- Face of a drawer that holds two control pods, flush in a cabinet's front.
- Datum: middle of the bay's opening, 990 wide × 347 high; x to the right, z up.
- Drawer bin behind, tapped M4: x = ±467 at z = -73.5, 6.5 and 86.5; x = 0, ±228 and ±456 at z = -114.5.
- Pods: centres x = ±230, z = 28.5. Each body passes through the face, 200 wide, from 118 below its centre to 110 above. Its flange, 240 × 256, lies on the front. M3 thumb screws at ±110, ±119 hold it, and it comes off from the front.
- Handle: a bought recessed pull for a cut-out of 112 × 40, bezel 118 × 46.
- Load: a hand's pull on the handle.
- Its colour must match grey painted neighbours; 24 a year.

This is a painted cover full of openings, so I take DC01, 1.5 mm, laser-cut, folded, tapped and powder-coated. Plain steel costs less than stainless and disappears under the paint.

The face is 984 × 341 mm, which leaves a 3 mm gap all round for a moving drawer. Its edges are folded back by 15 mm. They matter most above the pods, where only 22 mm of face remains.

The pod openings are 202 × 240 mm. They clear the bodies by 1 mm at the sides, and the flanges still cover them by 8 mm at top and bottom. M3 is tapped straight into the sheet: three turns, enough for hand-tight thumb screws.

The pull sits between the pods at z = 91.5, where the face is solid and the hand clears both. Eleven clearance holes of 4.5 mm spread its load to the bin.

CAD program (build123d, mm):

```python
"""Drawer front, about the middle of the bay's opening. It is drawn lying on its back: y here is the brief's z, and z points out of the cabinet, with the face on z = 0."""

from functools import cache
from build123d import *

CUT = Mode.SUBTRACT
RIGHT, BACK, UP = Vector(1, 0, 0), Vector(0, 1, 0), Vector(0, 0, 1)


def about(middle, size):
    return (middle - size / 2, middle + size / 2)


def span(start, size):
    return tuple(sorted((start, start + size)))


def grid(us, vs):
    return [(u, v) for u in us for v in vs]


def spread(count, pitch, middle=0):
    return [middle + (k - (count - 1) / 2) * pitch for k in range(count)]


FLOOR_GAP, DECK, HEIGHT = 15, 442, 2240
POST = 50
RAIL = 40
SKIN = 1.5
LONGEST_FOLD = 1500
DOOR_GAP = 3
SILL_Z = span(FLOOR_GAP, RAIL)
DECK_Z = span(DECK, -RAIL)
TOP_Z = span(HEIGHT, -RAIL)
BASE_Z, UPPER_Z, TALL_Z = (SILL_Z[1], DECK_Z[0]), (DECK, TOP_Z[0]), (SILL_Z[1], TOP_Z[0])  # openings between rails
BASE_H, UPPER_H, TALL_H = (z[1] - z[0] for z in (BASE_Z, UPPER_Z, TALL_Z))
BASE_MID, UPPER_MID, TALL_MID = (sum(z) / 2 for z in (BASE_Z, UPPER_Z, TALL_Z))
PULL_CUT = (112, 40)
CLEARANCE = {3: 3.4, 4: 4.5, 5: 5.5, 6: 6.6, 8: 9, 10: 11}
STATION_L = 2500
NARROW_BAY = 150
MIDDLE = STATION_L / 2
CENTRE_X = about(MIDDLE, RAIL)
MULLION_X = [span(POST + NARROW_BAY, RAIL), CENTRE_X, span(STATION_L - POST - NARROW_BAY, -RAIL)]
DRAWER_BAY = CENTRE_X[0] - MULLION_X[0][1]
DRAWER_SPOTS = grid(spread(2, 934), spread(3, 80, 235)) + grid(spread(5, 228), [114])  # M4 screws into the bin
POD_X, POD_Z, DRAWER_PULL_Z = spread(2, 460), 257, 320
POD_MOUTH = (194, 224)
POD_WALL = 3
POD_SPOTS = grid(spread(2, 220), spread(2, 238))


def slab(w, h, z, spots=((0, 0),), mode=Mode.ADD, corner=0):
    """Rectangles about the spots, over the range z."""
    if corner:
        with BuildSketch(Plane.XY.offset(min(z))) as outline:
            with Locations(*spots):
                RectangleRounded(w, h, corner)
        extrude(outline.sketch, abs(z[1] - z[0]), dir=UP, mode=mode)
    else:
        with Locations(*[(u, v, sum(z) / 2) for u, v in spots]):
            Box(w, h, abs(z[1] - z[0]), mode=mode)


def disc(d, z, spots=((0, 0),), mode=Mode.ADD):
    """Circles about the spots, over the range z."""
    with Locations(*[(u, v, sum(z) / 2) for u, v in spots]):
        Cylinder(d / 2, abs(z[1] - z[0]), mode=mode)


def prism(outline, axis, reach, mode=Mode.ADD):
    """An outline in (y, z), (x, z) or (x, y), drawn along the axis "x", "y" or "z" over a range."""
    plane, way = {"x": (Plane.YZ, RIGHT), "y": (Plane.XZ, BACK), "z": (Plane.XY, UP)}[axis]
    extrude(Pos(way * min(reach)) * (plane * outline), abs(reach[1] - reach[0]), dir=way, mode=mode)


def folded(t, *points, radius=None):
    """The section of a folded sheet whose metal lies left of the line; the inside radius is t unless given."""
    radius, line = radius or t, [Vector(p) for p in points]
    lefts = [UP.cross(b - a).normalized() for a, b in zip(line, line[1:])]
    other = [p + (m + n) * (t / (1 + m.dot(n))) for p, m, n in zip(line, lefts[:1] + lefts, lefts + lefts[-1:])]
    outside = [m.cross(n).Z > 0 for m, n in zip(lefts, lefts[1:])]
    with BuildSketch() as section:
        with BuildLine():
            FilletPolyline(*line, radius=[radius + t * out for out in outside])
            FilletPolyline(*other, radius=[radius + t * (not out) for out in outside])
            Line(line[0], other[0])
            Line(line[-1], other[-1])
        make_face()
    return section.sketch


def channel(w, t, depth):
    return folded(t, (w / 2, -depth), (w / 2, 0), (-w / 2, 0), (-w / 2, -depth))


def side_flanges(w, t, depth, reach):
    # An edge longer than LONGEST_FOLD is notched and folded in two lengths
    start, end, middle = *reach, sum(reach) / 2
    for length in [reach] if end - start <= LONGEST_FOLD else [(start, middle - 3), (middle + 3, end)]:
        prism(channel(w, t, depth), "y", length)


def pan(w, h, t, depth):
    """A sheet with its face on z = 0 and four edges folded back, relieved at the corners."""
    prism(channel(h, t, depth), "x", about(0, w - 6 * t))
    side_flanges(w, t, depth, about(0, h - 6 * t))


@cache
def make_drawer_front():
    pods = [(x, POD_Z - BASE_MID) for x in POD_X]
    with BuildPart() as part:
        pan(DRAWER_BAY - 2 * DOOR_GAP, BASE_H - 2 * DOOR_GAP, SKIN, 15)
        slab(POD_MOUTH[0] + 2 * POD_WALL + 2, POD_MOUTH[1] + 16, (-SKIN, 0), pods, CUT)
        slab(*PULL_CUT, (-SKIN, 0), [(0, DRAWER_PULL_Z - BASE_MID)], CUT)
        disc(3, (-SKIN, 0), [(x + u, y + v) for x, y in pods for u, v in POD_SPOTS], CUT)  # M3
        disc(CLEARANCE[4], (-SKIN, 0), [(u, v - BASE_MID) for u, v in DRAWER_SPOTS], CUT)
    return part.part


result = make_drawer_front()
```
